In a small servo this shaft takes the last gear stage's torque out to a horn, 7.85 N m at rare stalls, at up to 62 rpm. Distances run from the outer face of the lower bearing: ball bearings of 6 mm bore lie at 0 to 5 and 17.6 to 22.6; the driving pinion (module 0.5, 11 teeth, shifted out 0.4, 20 degrees) is toothed from 5.6 to 13.9 on an axis 12.25 away; and a 16.8 mm wheel on that same axis fills 13.9 to 17.3. The horn sits on the upper inner ring and ends at 27.5, with a 25-tooth spline 5.9 across and an M3 × 6 screw, while a sensor magnet's holder enters the end at 0 by a spigot 2.95 across and 3.5 long; 1,500 a year, greased.

Gear and shaft are one piece of 16MnCr5, so no joint has to carry the torque between them. It is turned, the spline rolled, the gear hobbed and case-hardened, and the journals ground to 6.005 for a light press.

The 12.25 mm centre distance gives 38 teeth. They are 8 mm wide for the 826 N tooth force and thinned by 0.05, because the hardened flanks stay unground. A recess 4 deep in the gear's lower face saves 480 mm³, nearly 4 g, and leaves a rim of 1.6 mm under the teeth.

Above the gear the neighbouring wheel comes within 12.25 - 8.4 = 3.85 mm of the axis. The shoulder there is 7 across, which clears it by 0.35; the 0.5 fillet at the shoulder's foot clears it by 0.25.

The weakest section is the spline's root, 5.4 across round the M3 thread: 7,850 / 28 mm³ = 280 MPa in shear at stall. The shaft ends 0.2 inside the horn's face so that the screw clamps the horn.

CAD program (build123d, mm):

```python
"""Output shaft, along Z with the horn's end up; the outer face of the lower bearing, the brief's 0, is at Z = -6.3."""

import math
from collections import namedtuple
from build123d import *

CASE_DEPTH = 34
LEAD_IN = 0.3  # on the shaft's ends, the upper journal and the hole for the magnet holder
TAPER = LEAD_IN * math.tan(math.radians(30))  # the upper journal has its lead-in at 30 degrees
FRONT = CASE_DEPTH / 2
Thread = namedtuple("Thread", "d pitch drill clearance")
M3 = Thread(3, 0.5, 2.5, 3.4)
TAP_RUN_OUT = 1.5  # pitches of drilled hole under a thread
Gear = namedtuple("Gear", "module teeth shift backlash addendum", defaults=[1])
PRESSURE_ANGLE = 20
ROOT_FILLET = 0.25  # modules
SHIFT = 0.4
WHEEL_BACKLASH = 0.05  # for flanks that are hardened and not ground; it comes off the wheels, so that the pinions keep their tip land
WHEEL_ADDENDUM = 0.9  # modules; the wheels' tips stay clear of the pinions' roots when the centres close
OUTPUT_GEAR = Gear(0.5, 38, -SHIFT, WHEEL_BACKLASH, WHEEL_ADDENDUM)
GEAR_FLOOR = -1.3  # inner face of the lower bearing
OUTPUT_GEAR_Z = (-0.7, 7.3)
BEARING_BORE = 6
BEARING_WIDTH = 5
BEARING_PRESS = 0.005  # k5 journals
BEARING_LIP = 0.6
SHAFT_FLOAT = 0.1  # between the upper bearing and the lip of the servo's case, so that closing the case cannot clamp the bearings
LOWER_BEARING_Z = GEAR_FLOOR - BEARING_WIDTH
UPPER_BEARING_Z = FRONT - BEARING_LIP - SHAFT_FLOAT - BEARING_WIDTH
SHOULDER_D = 7
GEAR_RECESS = (SHOULDER_D / 2, 7.1, 4)  # inner radius, outer radius, depth
SHAFT_FILLET = 0.5
SPLINE_TEETH, SPLINE_D, SPLINE_ROOT_D, SPLINE_ROOT_FLAT = 25, 5.9, 5.4, 0.1  # the 25T servo spline: rolled V grooves of 90 degrees
SPLINE_RELIEF = 0.6
HORN_FOOT = UPPER_BEARING_Z + BEARING_WIDTH
SPLINE_START = HORN_FOOT - 0.1
SHAFT_END = 21
SHAFT_THREAD = 7.2
SPIGOT_HOLE_D = 3
SPIGOT_HOLE_DEPTH = 5
DOWN = (Align.CENTER, Align.CENTER, Align.MAX)


def polar(radius, degrees, centre=(0, 0)):
    return (centre[0] + radius * math.cos(math.radians(degrees)), centre[1] + radius * math.sin(math.radians(degrees)))


def tip_d(gear):
    return gear.module * (gear.teeth + 2 * gear.addendum + 2 * gear.shift)


def root_d(gear):
    return gear.module * (gear.teeth - 2.5 + 2 * gear.shift)


def flank(gear, outside_d, count):
    """(radius, half the tooth's angle) along the involute, from the root fillet to the tip."""
    pressure = math.radians(PRESSURE_ANGLE)
    pitch_r = gear.module * gear.teeth / 2
    base_r = pitch_r * math.cos(pressure)
    thickness = gear.module * (math.pi / 2 + 2 * gear.shift * math.tan(pressure)) - gear.backlash
    start = max(base_r, root_d(gear) / 2 + ROOT_FILLET * gear.module)
    points = []
    for k in range(count):
        radius = start + (outside_d / 2 - start) * (k / (count - 1)) ** 1.5
        angle = math.acos(min(base_r / radius, 1))
        points.append((radius, math.degrees(thickness / (2 * pitch_r) + math.tan(pressure) - pressure - math.tan(angle) + angle)))
    return points


def gear_outline(gear, outside_d):
    """Involute teeth, the first on +X."""
    side = flank(gear, outside_d, 5)
    root_r, step, fillet_r = root_d(gear) / 2, 360 / gear.teeth, ROOT_FILLET * gear.module
    (start_r, foot), (tip_r, land) = side[0], side[-1]
    toe = math.degrees(fillet_r / root_r)
    with BuildLine() as tooth:
        for way in (-1, 1):
            Spline([polar(radius, way * half) for radius, half in side])
            ThreePointArc(polar(start_r, way * foot), polar(root_r + 0.3 * (start_r - root_r), way * (foot + 0.4 * toe)), polar(root_r, way * (foot + toe)))
        ThreePointArc(polar(tip_r, -land), polar(tip_r, 0), polar(tip_r, land))
        ThreePointArc(polar(root_r, foot + toe), polar(root_r, step / 2), polar(root_r, step - foot - toe))
    with BuildSketch() as outline:
        make_face([edge.rotate(Axis.Z, k * step) for k in range(gear.teeth) for edge in tooth.edges()])
    return outline.sketch


def spline_points(tight=0):
    """The corners of the spline or, so much tighter across, of the horn's broached hole."""
    side = [(d / 2, math.degrees((SPLINE_ROOT_FLAT + d - SPLINE_ROOT_D) / d)) for d in (SPLINE_ROOT_D, SPLINE_D)]
    groove = [(radius, -half) for radius, half in side[::-1]] + side
    return [polar(radius - tight / 2, k * 360 / SPLINE_TEETH + half) for k in range(SPLINE_TEETH) for radius, half in groove]


SHAFT_JOURNAL = BEARING_BORE + BEARING_PRESS
SHAFT_STEPS = [(0, LOWER_BEARING_Z), (SHAFT_JOURNAL, GEAR_FLOOR), (SHOULDER_D, OUTPUT_GEAR_Z[0]), (tip_d(OUTPUT_GEAR), OUTPUT_GEAR_Z[1]),
               (SHOULDER_D, UPPER_BEARING_Z), (SHAFT_JOURNAL, SPLINE_START), (SPLINE_ROOT_D, SPLINE_START + SPLINE_RELIEF), (SPLINE_D, SHAFT_END)]


def plain_hole(d, depth):
    Cylinder(d / 2, depth, align=DOWN, mode=Mode.SUBTRACT)


def seat(d, depth, lead_in=LEAD_IN, widening=None):
    plain_hole(d, depth)
    Cone(d / 2, d / 2 + (widening or lead_in), lead_in, align=DOWN, mode=Mode.SUBTRACT)


def drill_depth(thread, depth):
    return depth + TAP_RUN_OUT * thread.pitch


def tapped_hole(thread, depth):
    plain_hole(thread.d, depth)
    plain_hole(thread.drill, drill_depth(thread, depth))


def on_top(z, points=((0, 0),)):
    return Locations(*[Location((x, y, z)) for x, y in points])


def from_below(z, points=((0, 0),)):
    return Locations(*[Location((x, y, z), (180, 0, 0)) for x, y in points])


def pocket(outline, z0, z1):
    extrude(Plane.XY.offset(z0) * outline, amount=z1 - z0, dir=(0, 0, 1), mode=Mode.SUBTRACT)


def turned(points):
    """Revolves a half section of (radius, Z) about Z."""
    with BuildSketch(Plane.XZ) as section:
        Polygon(*points, align=None)
    revolve(section.sketch, Axis.Z)


def round_edges(part, z, d):
    return [edge for edge in part.edges().filter_by(GeomType.CIRCLE) if abs(edge.arc_center.Z - z) < 1e-4 and abs(edge.radius - d / 2) < 1e-4]


def taper(part, z, d):
    """The slim lead-in on the end of a diameter."""
    end = next(face for face in part.faces().filter_by(Plane.XY) if abs(face.center().Z - z) < 1e-4)
    chamfer(round_edges(part, z, d), TAPER, LEAD_IN, reference=end)


def shaft_section(steps):
    """The half section of a stepped shaft, as (radius, Z)."""
    sides = [point for (_, z0), (d, z1) in zip(steps, steps[1:]) for point in ((d / 2, z0), (d / 2, z1))]
    return [(0, steps[0][1]), *sides, (0, steps[-1][1])]


def cut_teeth(gear, span):
    with BuildSketch() as gaps:
        Circle(tip_d(gear))
        add(gear_outline(gear, tip_d(gear) + 0.1 * gear.module), mode=Mode.SUBTRACT)
    pocket(gaps.sketch, *span)


inner, outer, depth = GEAR_RECESS
with BuildPart() as shaft:
    turned(shaft_section(SHAFT_STEPS))
    ends = shaft.edges().group_by(Axis.Z)
    chamfer(ends[0] + ends[-1], LEAD_IN)
    taper(shaft, SPLINE_START, SHAFT_JOURNAL)
    with BuildSketch(Plane.XY.offset(OUTPUT_GEAR_Z[0])):
        Circle(outer)
        Circle(inner, mode=Mode.SUBTRACT)
    extrude(amount=depth, mode=Mode.SUBTRACT)
    floor = OUTPUT_GEAR_Z[0] + depth
    fillet(round_edges(shaft, floor, 2 * inner) + round_edges(shaft, floor, 2 * outer) + round_edges(shaft, OUTPUT_GEAR_Z[1], SHOULDER_D), SHAFT_FILLET)
    cut_teeth(OUTPUT_GEAR, OUTPUT_GEAR_Z)
    with BuildSketch(Plane.XY.offset(SPLINE_START + SPLINE_RELIEF)):
        Circle(SPLINE_D)
        Polygon(*spline_points(), align=None, mode=Mode.SUBTRACT)
    extrude(amount=SHAFT_END - SPLINE_START, mode=Mode.SUBTRACT)
    with on_top(SHAFT_END):
        tapped_hole(M3, SHAFT_THREAD)
    with from_below(LOWER_BEARING_Z):
        seat(SPIGOT_HOLE_D, SPIGOT_HOLE_DEPTH)

result = shaft.part
```
